A toy robot's head, 155 g, is turned by hand on this part and must stay where it is left. Heights are from the middle of the torso's shelf.

1. Torso: a shelf 1.2 mm thick with a 24.3 mm hole, in two halves that close from front and back. Above it the opening is 41.5 mm across.
2. Stops: two ribs under the shelf, 12 mm left and right of the axis, begin 14 mm ahead of it and reach down to -4.1. The head may turn 45° each way.
3. Head, also in two halves: a ball of 50.5 mm inside radius, centred at 64.4, with a 41.2 mm hole below. Inside, a shelf at 22.4 has a 30 mm hole with slots 4.2 mm wide, out to 22.7 mm each side. Head and part turn together.
4. Four 0.9 mm wires and their plug, 12 x 4.5 mm, pass through. A tug must not reach the joints.
5. 100,000 a year, indoors.

Both neighbours come in halves, so I can trap this part without a screw. It turns against the torso's shelf all its life, and acetal slides well there.

At the bottom a groove takes the shelf. Its floor is 21.6 mm across and carries a 1.5 mm rubber ring; the 24.3 mm hole squeezes the ring by 0.15 mm all round, and that friction holds the head. The collars beside the groove are 30 mm across, so the head can't be pulled out.

Two lugs, 4 mm wide and out to 19 mm, meet the ribs at 45° before the wires twist too far. At the top, a sloped flange of 47 mm rests inside the ball, and two keys stand in the shelf's slots.

The bore is 17 mm below, enough for the plug, and about 36 mm above, which keeps the walls round it near 2 mm. The step between the two is thicker, up to 3.4 mm, and cools more slowly. A post inside takes a cable tie. The mould splits along the axis, with a slide for the bore.

CAD program (build123d, mm):

```python
"""Neck. Keyed in the head at its top; below, a groove for the friction ring and the torso's seat, and two stop lugs. The wires are tied to the post inside.

Z is measured from the floor under the toy: the middle of the torso's shelf is at NECK_SEAT_Z, 271.6. The front is toward -Y."""

import math
from build123d import *

SIDES = (1, -1)
WALL = 2
RIB_DRAFT = 0.6
CORNER_R = WALL / 2
ROOT_R = 0.5
NECK_R, NECK_FLANGE_R, NECK_TOP, NECK_STEP = 20.5, 23.5, 293.5, 274
SPIGOT_R, NECK_SEAT_Z, NECK_SEAT_T, NECK_END, NECK_END_R = 12, 271.6, 1.2, 267.5, 15
WIRE_POST, POST_OVER_TIE, TIE_Z = (4, 10, 12), 4, 284  # width, y from and to
NECK_RING, NECK_GROOVE_R, NECK_LUG_R, NECK_KEY_X, LUG_D = (21.6, 1.5), 0.4, 17, 20.5, 4


def slope(degrees):
    return math.tan(math.radians(degrees))


def rectangle(u0, u1, v0, v1, r=0):
    return [(u0, v0, r), (u1, v0, r), (u1, v1, r), (u0, v1, r)]


def outline(corners, inset=0.0):
    """A closed wire through corners (u, v) or (u, v, radius), moved inward by inset."""
    points = [Vector(c[0], c[1]) for c in corners]
    if sum(a.cross(b).Z for a, b in zip(points, points[1:] + points[:1])) < 0:
        return outline(corners[::-1], inset)
    bends = []
    for k, corner in enumerate(corners):
        p = points[k]
        a, b = (points[k - 1] - p).normalized(), (points[(k + 1) % len(points)] - p).normalized()
        half, middle = math.acos(a.dot(b)) / 2, (a + b).normalized()
        convex = 1 if b.cross(a).Z > 0 else -1
        p += middle * (convex * inset / math.sin(half))
        r = max(corner[2] - convex * inset, 0.2) if len(corner) > 2 and corner[2] else 0
        bends.append((p + a * (r / math.tan(half)), p + middle * (r / math.sin(half) - r), p + b * (r / math.tan(half)), r))
    edges = []
    for (start, middle, end, r), after in zip(bends, bends[1:] + bends[:1]):
        edges += [Edge.make_three_point_arc(start, middle, end)] if r else []
        edges.append(Edge.make_line(end, after[0]))
    return Wire(edges)


def prism(corners, w0, w1, draft=0.0, inset=0.0, edge=0.0, at=Plane.XY):
    """The outline at w0, run to w1. It narrows by draft on the way, and its far edge has the radius edge."""
    wide, narrow = (w0, w1) if draft >= 0 else (w1, w0)
    base, rise = Face(outline(corners, inset + abs(w1 - w0) * slope(min(draft, 0)))), (0, 0, abs(w1 - w0))
    solid = Solid.extrude_taper(base, rise, abs(draft)) if draft else Solid.extrude(base, rise)
    solid = (solid if narrow > wide else solid.mirror(Plane.XY)).moved(Pos(Z=wide))
    if edge:
        solid = solid.fillet(edge, solid.edges().filter_by_position(Axis.Z, w1 - 0.001, w1 + 0.001))
    return solid.moved(at.location)


def rib(u0, u1, v0, v1, tip, root, at=Plane.XY):
    """A rib with these sizes at its tip, thicker toward its root."""
    return prism(rectangle(u0, u1, v0, v1), tip, root, -RIB_DRAFT, at=at)


def turned(corners, inset=0.0):
    """The outline (r, z) turned about Z."""
    return Solid.revolve(Face(outline(corners, inset)).moved(Plane.XZ.location), 360, Axis.Z).rotate(Axis.Z, 53)


def neck_bore():
    return turned([(0, NECK_END - 1), (SPIGOT_R - 3.4, NECK_END - 1), (SPIGOT_R - 3.2, NECK_STEP + 1.4), (NECK_R - 2.3, NECK_STEP + 2.6, CORNER_R), (NECK_R - WALL + 0.2, NECK_TOP + 30), (0, NECK_TOP + 30)])


def wire_post(tie_z, root):
    return rib(-WIRE_POST[0] / 2, WIRE_POST[0] / 2, *WIRE_POST[1:], tie_z + POST_OVER_TIE, root)


groove, z, half = NECK_RING[0] / 2, NECK_SEAT_Z, NECK_SEAT_T / 2 + 0.35
under = z - half - 0.3
profile = [(0, NECK_END - 0.6), (NECK_END_R, NECK_END + 0.4), (NECK_END_R, z - half - 0.2), (groove, z - half, NECK_GROOVE_R), (groove, z + half, NECK_GROOVE_R),
           (NECK_END_R, z + half + 0.2), (NECK_R, NECK_STEP + 0.6, 1), (NECK_R, NECK_TOP - 3.5, ROOT_R), (NECK_FLANGE_R, NECK_TOP - 2),
           (NECK_FLANGE_R, NECK_TOP - 0.1), (0, NECK_TOP + 1.4)]
with BuildPart() as neck:
    add(turned(profile))
    with BuildSketch(Plane.XY.offset(NECK_END)):
        SlotCenterToCenter(2 * NECK_LUG_R, LUG_D)
    extrude(amount=under - NECK_END)
    with BuildSketch(Plane.XY.offset(NECK_TOP - 1)):
        with Locations(*[(s * (NECK_KEY_X + 0.4), 0) for s in SIDES]):
            Rectangle(LUG_D - 0.8, LUG_D)
    extrude(amount=4)
    add(neck_bore(), mode=Mode.SUBTRACT)
    add(wire_post(TIE_Z, NECK_STEP + 1))

result = neck.part
```
